A humanoid's leg turns about an upright axis on a motor that this part holds under the hip. Take that axis as datum: the motor's 40.5 × 20 mm case passes up through the part from 10.25 mm behind to 30.25 ahead, its flange lies underneath with holes 14 behind and 34 ahead, 5 mm either side, and a lead grommet 6 mm wide stands 2 mm out of the case's rear end; two upright links rest on top, their midplanes 34 ahead and 21 behind, each with a centred tongue 20 mm long and 3 mm thick. Standing on one leg pushes up with 32 N, a stalled leg motor adds 1.9 N m about the side-to-side axis, and with use indoors the yearly need is 40.

The motor's flange bears upward on this part when the robot stands, so a flat plate around the case carries the weight directly. It is 3 mm white cast acrylic, laser-cut, 66.5 × 28.5 mm.

The motor opening is 41 × 20.5 mm, with a 6.5 mm notch at the rear that lets the grommet through. The front link's tongue shares its slot with the front flange holes, so one screw can hold flange, plate and link. The rear link needs its own slot, 7 mm behind the rear flange holes.

The 4 mm strips beside the opening are the weak place. At 1.9 N m the flange loads are 40 N, 48 mm apart, and standing adds 23 N at the rear, which together put about 350 N mm on the strips at the rear of the opening. Their modulus is 12 mm³, so the stress is about 29 MPa, without counting the stiffness of the flange itself. Cast acrylic breaks at about 70 MPa, so plain strips would bear a stall 2.4 times over. But acrylic cracks from sharp corners, and the opening's rear corners lie right where the strips bend most. All four are therefore rounded to 1 mm, and what a rounded corner still adds to the stress comes out of that 2.4; the case's own corners are rounded to 0.8 mm and still clear.

CAD program (CadQuery, mm):

```python
"""Hip bottom frame."""

import cadquery as cq

T = 3.0  # cast acrylic sheet; set it to the batch's measured thickness, and the slots follow
PLAY = 0.2  # of a tab in its slot
TAB = 20.0
CORNER = 1.5
HOLE = 3.0  # clearance for a 4-40 screw
THRUST = 0.5
SERVO_MID = 10.0
NEAR, FAR, ACROSS = -14.0, 34.0, 5.0  # flange holes on 48 x 10
GROMMET = (2.0, 6.0, 4.0)
SERVO_WINDOW = (41.0, 20.5)
WINDOW_R = 1.0  # acrylic cracks from sharp corners; the case's own, of 0.8, still clear
HORN_TOP = 16.5
INNER = 29.0
HOLDER_W = 28.5
FORK = HORN_TOP + 2 * T + INNER + THRUST  # between the two links
HIP_FRAME_FRONT, HIP_FRAME_REAR = 38.5, -28.0
HIP_REAR_SLOT = FAR - FORK - T
NORTH = 90


def rounded_plate(length, width, radius, x):
    return cq.Workplane("XY").box(length, width, T).edges("|Z").fillet(radius).translate((x, 0, 0))


outline = rounded_plate(
    HIP_FRAME_FRONT - HIP_FRAME_REAR, HOLDER_W, CORNER, (HIP_FRAME_FRONT + HIP_FRAME_REAR) / 2
)
servo_window = rounded_plate(*SERVO_WINDOW, WINDOW_R, SERVO_MID)

result = (
    outline.cut(servo_window)
    .faces(">Z")
    .workplane(origin=(0, 0, 0))
    # tab slots
    .pushPoints([(HIP_REAR_SLOT, 0), (FAR, 0)])
    .rect(T + PLAY, TAB + PLAY)
    .cutThruAll()
    # notch for the servo's grommet
    .moveTo(NEAR / 2, 0)
    .rect(-NEAR, GROMMET[1] + 0.5)
    .cutThruAll()
    # near pair of flange holes
    .moveTo(NEAR, 0)
    .slot2D(2 * ACROSS + HOLE, HOLE, NORTH)
    .cutThruAll()
)
```
